Under the bow flange of a plastic survey boat, this part spreads the pull of the towing eye, 330 N forward, acting 29 mm above the flange's underside. The eye is stainless, with an M6 shank in a 12 mm steel sleeve that ends on this part; measured from the shank, the hull's stem begins 11 mm behind, and its sides stand at ±29 mm at 31 behind and ±69 at 73 behind, while the deck's lip limits the room to 14 mm ahead, ±55 at 31 behind and ±87 at 66 behind. It lives in spray, and 150 are needed a year.

The pull tips the eye forward with 330 × 0.029 = 9.6 N m. A round washer has no room to resist that, since the stem begins 11 mm behind the shank. So the plate is a V, whose two arms run back beside the stem and press up on the flange about 70 mm behind the eye, with some 70 N each.

It is laser-cut from 5 mm stainless 316: the eye's own metal, so the wet joint makes no galvanic pair. The arms are about 9.5 mm wide, which fits between hull and lip. If only their ends press, bending reaches about 150 MPa at the arms' roots, 90 mm away, against a yield of some 205.

The hole is 6.6 for the M6 shank, so the 12 mm sleeve lands on solid plate. The tip is rounded at 12 and the arm ends at 3.

CAD program (OpenSCAD, mm):

```openscad
// Bow plate.

$fn = 96;

BACKING_T = 5;
CLEAR_6 = 6.6;
BOW_PLATE = [[-31, 48, 0], [-66, 81, 3], [-73, 73, 3], [-31, 35, 0], [-8, 10, 0]];  // half outline from the eye, round the stem: x, y, radius
BOW_PLATE_TIP = [15, 0, 12];

thickness = BACKING_T;
eps = 0.01;

function unit(v) = v / norm(v);

// The points that replace corner p, between neighbours a and b, with an arc of radius r.
function corner_arc(a, p, b, r) =
    let (
        u = unit(a - p),
        v = unit(b - p),
        half = acos(u * v) / 2,
        centre = p + unit(u + v) * r / sin(half),
        start = p + u * r / tan(half) - centre,
        from = atan2(start.y, start.x),
        sweep = (180 - 2 * half) * sign(v.x * u.y - v.y * u.x),
        steps = ceil($fn * abs(sweep) / 360)
    )
    [for (i = [0:steps]) centre + r * [cos(from + sweep * i / steps), sin(from + sweep * i / steps)]];

// A polygon; the third number rounds that corner.
module outline(corners) {
    n = len(corners);
    xy = [for (c = corners) [c.x, c.y]];
    polygon([
        for (i = [0:n - 1])
            each corners[i][2] > 0
                ? corner_arc(xy[(i + n - 1) % n], xy[i], xy[(i + 1) % n], corners[i][2])
                : [xy[i]]
    ]);
}

difference() {
    linear_extrude(thickness)
        outline([
            BOW_PLATE_TIP,
            each BOW_PLATE,
            for (i = [len(BOW_PLATE) - 1:-1:0])
                [BOW_PLATE[i].x, -BOW_PLATE[i].y, BOW_PLATE[i][2]]
        ]);
    translate([0, 0, -eps])
        cylinder(d = CLEAR_6, h = thickness + 2 * eps);
}
```
